- Job: the link between shoulder (A2) and elbow (A3) of a welding robot for 15 kg. The axes are parallel, 630 mm apart.
- Both reducers bolt to the same side; the A3 face lies 65 mm further out than the A2 face.
- A2 output: pilot 90 mm, 5 high; nine M12 on a 140 mm circle; three 8 mm dowels on 160. Peak 1,900 N m.
- A3 output: pilot 68 mm, 5 high; nine M10 on 100; three 8 mm dowels on 120. Peak 650 N m.
- The screws are put in from the far side.
- The elbow sweeps 393 mm round A3, up to 21 mm further out than the A2 face.
- The robot's leads, a bundle of up to 38 mm, run inside from one hollow reducer to the other, in tubes needing holes of 70 and 48 mm.
- Two clamps inside hold the leads, 150 and 495 mm along the arm from A2 and 45 and 55 mm off its middle line, each by an M6 screw through the outer wall. An M6 earth screw sits inside, on the floor at A3.
- At each axis a drilled mark on the arm's end meets one on the neighbour when the axis stands at zero.
- Light, closed against spatter. 20 a year.

A hollow link with leads inside suits a casting. At 20 a year, sand is right: A356, one core, 9 mm walls and 1.2° draft.

The elbow's sweep shapes it. The inner wall stays low beside the shoulder, then cranks outward between 180 and 285 mm from A2. Where the elbow first comes past, at 237 mm, the wall is already about 38 mm out, against the 21 it needs.

Each end has a 190 mm mouth opposite its reducer, wide enough for the screws and a key; a cover closes it. The floors are 23 and 20 mm thick, with milled spot faces for thick washers, since aluminium is soft under M12 heads. Both reducer faces are milled in one set-up, so the axes come out parallel.

As a box about 250 mm deep, the arm sees roughly 5 MPa at 1,900 N m. Stiffness and castable walls set its thickness.

The model, in CadQuery:

```python
"""Upper arm. A2 is the line x = z = 0, and x runs toward A3; y runs outward along the axes, with the A2 face at y = 125."""

import math
import cadquery as cq


def sin(angle):
    return math.sin(math.radians(angle))


def cos(angle):
    return math.cos(math.radians(angle))


def ring(diameter, count, start=0, centre=(0, 0)):
    return [(centre[0] + diameter / 2 * cos(start + k * 360 / count), centre[1] + diameter / 2 * sin(start + k * 360 / count)) for k in range(count)]


PITCH = {3: 0.5, 4: 0.7, 5: 0.8, 6: 1, 8: 1.25, 10: 1.5, 12: 1.75, 16: 2}
CLEAR = {3: 3.4, 4: 4.5, 5: 5.5, 6: 6.6, 8: 9, 10: 11, 12: 13.5, 16: 17.5}
DRAFT = 1.2
LEAD_IN = 0.5
MARK_D, MARK_DEPTH = 2, 1.5  # one drilled mark at A2 and one at A3; each stands opposite its neighbour's mark at the axis's zero
UPPER_ARM = 630
CYCLOID = {"large": (290, 250, 270, 10, 70, 140, 12, 105), "small": (215, 180, 198, 8, 48, 100, 10, 80)}  # flange, body, bolt circle, screw, bore, output circle, screw, motor offset
OUTPUT_SEAT = 6
OUTPUT_SCREWS = 9
UPPER_FLOOR = {"large": 23, "small": 20}
FLOOR_SPOT_D = {"large": 32, "small": 26}
FLOOR_SPOT = 1.5
OUTPUT_DOWEL_D = 8
A2_FACE = 125
UPPER_R, UPPER_WALL, UPPER_PARTING, COVER_FACE = (134, 120), 9, 222, (266, 290)
UPPER_OUTSIDE, UPPER_INSIDE, A3_FACE = ((175, 250), (260, 288)), ((180, 128), (285, 193)), 190
UPPER_BOSS_D = (250, 222)
COVER_D = (246, 228)
COVER_MOUTH = 190
COVER_HOLES = ring(212, 4, 45)
UPPER_CLAMPS = ((150, 45), (UPPER_ARM - 135, 55))
UPPER_EARTH = (UPPER_ARM - 72, 38)


def facing(a, b):
    """A workplane at y = a that looks toward y = b, with its x along X."""
    return cq.Workplane(cq.Plane((0, a, 0), (1, 0, 0), (0, math.copysign(1, b - a), 0)))


def plan(a, b, less=0):
    """The band round both ends, drawn at y = a and narrowing toward y = b."""
    r0, r1 = (r - less for r in UPPER_R)
    c = (r0 - r1) / UPPER_ARM
    s = math.sqrt(1 - c * c)
    return (
        facing(a, b)
        .moveTo(r0 * c, -r0 * s)
        .lineTo(UPPER_ARM + r1 * c, -r1 * s)
        .threePointArc((UPPER_ARM + r1, 0), (UPPER_ARM + r1 * c, r1 * s))
        .lineTo(r0 * c, r0 * s)
        .threePointArc((-r0, 0), (r0 * c, -r0 * s))
        .close()
        .extrude(abs(b - a), taper=DRAFT)
    )


def boss(diameter, a, b, at):
    """A round boss from y = a, narrowing toward y = b."""
    return facing(a, b).center(*at).circle(diameter / 2).extrude(abs(b - a), taper=DRAFT)


def rod(diameter, a, b, at=((0, 0),)):
    return cq.Workplane("XZ", origin=(0, a, 0)).pushPoints(at).circle(diameter / 2).extrude(a - b)


def cut_turned(body, profile, at):
    """Cuts a profile of (radius, y), revolved about Y, at each place."""
    tool = cq.Workplane("XY").polyline(profile).close().revolve(360, (0, 0, 0), (0, 1, 0))
    for x, z in at:
        body = body.cut(tool.translate((x, 0, z)))
    return body


def seat(body, diameter, mouth, floor, at):
    """A fitting bore with a lead-in at its mouth."""
    r, inward = diameter / 2, math.copysign(LEAD_IN, floor - mouth)
    return cut_turned(body, [(0, mouth), (r + LEAD_IN, mouth), (r, mouth + inward), (r, floor), (0, floor)], at)


def tapped(body, size, mouth, end, at):
    """A blind thread, drilled two pitches deeper."""
    core, floor = (size - PITCH[size]) / 2, end + math.copysign(2 * PITCH[size], end - mouth)
    return cut_turned(body, [(0, mouth), (size / 2, mouth), (size / 2, end), (core, end), (core, floor), (0, floor)], at)


def shifted(points, by):
    return [(u + by[0], v + by[1]) for u, v in points]


def zero_mark(face, y):
    """A mark in a face that looks away from the origin."""
    start, end = face - math.copysign(MARK_DEPTH, face), face + math.copysign(2, face)
    return cq.Workplane("YZ", origin=(start, y, 0)).circle(MARK_D / 2).extrude(end - start)


def output_holes(size, centre=(0, 0)):
    return ring(CYCLOID[size][5], OUTPUT_SCREWS, 0, centre)


def output_dowels(size, centre=(0, 0)):
    return ring(CYCLOID[size][5] + 20, 3, 20, centre)


def output_pilot(size):
    return CYCLOID[size][4] + 20


UPPER_ENDS = ((0, 0), (UPPER_ARM, 0))
UPPER_FLOOR_Y = (A2_FACE + UPPER_FLOOR["large"], A3_FACE + UPPER_FLOOR["small"])


def on_rim(edge):
    """Whether an edge runs round the top or the bottom of the body."""
    middle, along = edge.positionAt(0.5), edge.tangentAt(0.5)
    if abs(middle.y - UPPER_PARTING) <= 1:
        return False
    return edge.geomType() == "CIRCLE" or (abs(along.y) < 0.9 and abs(along.z) < 0.999)


def upper_arm_body(wall=0):
    """The upper arm's cranked body, or the room inside it."""
    (x0, y0), (x1, y1) = UPPER_OUTSIDE
    (x2, y2), (x3, y3) = UPPER_INSIDE
    floor = UPPER_FLOOR_Y if wall else (y2, y3)
    # a third number rounds that corner
    crank = [(-200, y0 - wall), (x0 + wall / 4, y0 - wall, 70 + wall), (x1 + wall / 4, y1 - wall, 130 - wall), (800, y1 - wall), (800, floor[1])]
    if wall:
        crank += [(UPPER_ARM - 110, floor[1], 20), (UPPER_ARM - 140, y3 + wall, 20)]
    crank += [(x3 - wall / 3, y3 + wall, 40), (x2 - wall / 3, y2 + wall, 20)]
    if wall:
        crank += [(150, y2 + wall, 20), (120, floor[0], 20)]
    crank += [(-200, floor[0])]

    side = cq.Workplane("XY", origin=(0, 0, -200)).polyline([p[:2] for p in crank]).close().extrude(400)
    for x, y, radius in (p for p in crank if len(p) > 2):
        side = side.edges(cq.selectors.NearestToPointSelector((x, y, 0))).fillet(radius)

    body = plan(UPPER_PARTING, 300, wall).union(plan(UPPER_PARTING, 110, wall)).intersect(side)
    return body.edges().filter(on_rim).fillet(4 if wall else 11)


def upper_arm_outside():
    body = upper_arm_body()
    for at, diameter, face in zip(UPPER_ENDS, COVER_D, COVER_FACE):
        body = body.union(boss(diameter + 1, face - 26, face, at))
    for at, diameter, face in zip(UPPER_ENDS, UPPER_BOSS_D, (A2_FACE, A3_FACE)):
        body = body.union(boss(diameter, face + 8, face, at))
    return body


def upper_arm_room():
    # leaves a rim for the cover's screws
    return upper_arm_body(UPPER_WALL).cut(rod(236, COVER_FACE[1] - 20, COVER_FACE[1], UPPER_ENDS[1:]))


part = upper_arm_outside().cut(upper_arm_room())
for at, size, face, floor, lid in zip(UPPER_ENDS, CYCLOID, (A2_FACE, A3_FACE), UPPER_FLOOR_Y, COVER_FACE):
    part = seat(part, COVER_MOUTH, lid, lid - 30, [at])
    part = tapped(part, 5, lid, lid - 12, shifted(COVER_HOLES, at))
    part = part.cut(rod(CYCLOID[size][4], face, floor, [at]))
    part = seat(part, output_pilot(size), face, face + OUTPUT_SEAT, [at])
    part = part.cut(rod(CLEAR[CYCLOID[size][6]], face, floor, output_holes(size, at)))
    part = part.cut(rod(FLOOR_SPOT_D[size], floor - FLOOR_SPOT, floor, output_holes(size, at)))
    part = part.cut(rod(OUTPUT_DOWEL_D, face, floor, output_dowels(size, at)))
for at, (_, face) in zip(UPPER_CLAMPS, UPPER_OUTSIDE):
    part = part.cut(rod(CLEAR[6], face, face - UPPER_WALL - 1, [at]))
part = tapped(part, 6, UPPER_FLOOR_Y[1], UPPER_FLOOR_Y[1] - 8, [UPPER_EARTH])
part = part.cut(zero_mark(1.5 - UPPER_R[0], 150))
part = part.cut(zero_mark(UPPER_ARM + UPPER_R[1], 210))

result = part
```
